- Lower plate of a quadcopter's hub. With a top plate 21.5 mm above, it holds four arm roots. Datum: hub centre, x right, y rearward.
- Root blocks stand on it, and deck posts meet it from below. M3 screws at (±52.0, ±34.3) and (±34.3, ±52.0).
- Two hub ties, M3, at (±24, 35.5).
- A power board, 88 mm square, sits 4 mm above on four M3 screws, 21.6 mm from the centre on both axes.
- Looms plug in at all four edges of the board, 44 mm out. Fingers must reach the plugs at the left, right and front from below.
- At full thrust each arm pulls the plate outwards along its diagonal with about 270 N.
- Outdoors, with splashes; leads touch the edges.
- 2 a year.

The pull runs along the diagonals, so the plate needs metal there and little between. I cut it from 1.2 mm 7075 sheet by laser, which suits a flat part with many holes and no tooling.

The front limbs, the narrower pair, are 34 mm wide. Less two 3.4 mm holes, 27 x 1.2 mm carries 270 N at 8 MPa. Each screw bears with 135 / (3 x 1.2) = 38 MPa, also low for this alloy.

Bays on the left, right and front come in to 38 mm from the centre, 6 mm inside the board's edge, so a finger gets at the plugs. Their inner corners have a 20 mm radius. The rear stays full, because the ties land there. A 28 mm window opens the middle and leaves almost 6 mm to the board's holes.

Tumbling takes the burr off the edges before anodising, so they don't chafe the leads.

The model, in FreeCAD:

```python
"""Bottom plate."""

import math
import FreeCAD as App
import Part
from FreeCAD import Vector

SIDES = (1, -1)
M3_CLEAR = 3.4
CLAMP_HOLES = 25
ROOT_CLAMPS = (61, 86)
HUB_T = 1.2
BELLY_T = HUB_T  # the bottom plate
BELLY_OUTLINE = [(14, -38), (35, -59), (59, -35), (38, -14), (38, 14), (59, 35), (28, 66)]
BELLY_R, BELLY_BAY_R, BELLY_WINDOW = 4, 20, 28
TIES = [(24, 35.5), (-24, 35.5)]


def polar(r, angle, across=0.0):
    """The point r along a ray at that angle, and so far to its left."""
    c, s = math.cos(math.radians(angle)), math.sin(math.radians(angle))
    return (r * c - across * s, r * s + across * c)


POST_X, POST_Y = polar(ROOT_CLAMPS[0], 45, -CLAMP_HOLES / 2)
POSTS = [(sx * POST_X, sy * POST_Y) for sy in SIDES for sx in SIDES]
BLOCK_HOLES = [(y, x) for x, y in POSTS]
POWER_PATTERN = 30.5  # the usual square of flight electronics, turned by 45 degrees
POWER_HOLES = [polar(POWER_PATTERN / math.sqrt(2), a) for a in (0, 90, 180, 270)]


def both_sides(half):
    """An outline from its half at x > 0."""
    return [*half, *[(-x, y) for x, y in reversed(half)]]


def upright_edges(shape):
    """The edges along z, from the nearest to the z axis to the farthest."""
    edges = [e for e in shape.Edges if e.BoundBox.ZLength > BELLY_T / 2]
    return sorted(edges, key=lambda e: math.hypot(e.CenterOfMass.x, e.CenterOfMass.y))


BOTTOM_PLATE_HOLES = POSTS + BLOCK_HOLES + TIES + POWER_HOLES

points = [Vector(x, y, 0) for x, y in both_sides(BELLY_OUTLINE)]
outline = Part.makePolygon(points + points[:1])
plate = Part.Face(outline).extrude(Vector(0, 0, BELLY_T))
plate = plate.makeFillet(BELLY_R, upright_edges(plate)[6:])
plate = plate.makeFillet(BELLY_BAY_R, upright_edges(plate)[:6])  # three bays, for the leads and for a finger on their plugs

cuts = [Part.makeCylinder(BELLY_WINDOW / 2, BELLY_T + 2, Vector(0, 0, -1))]
for x, y in BOTTOM_PLATE_HOLES:
    cuts.append(Part.makeCylinder(M3_CLEAR / 2, BELLY_T + 2, Vector(x, y, -1)))

result = plate.cut(cuts)
Part.show(result)
```
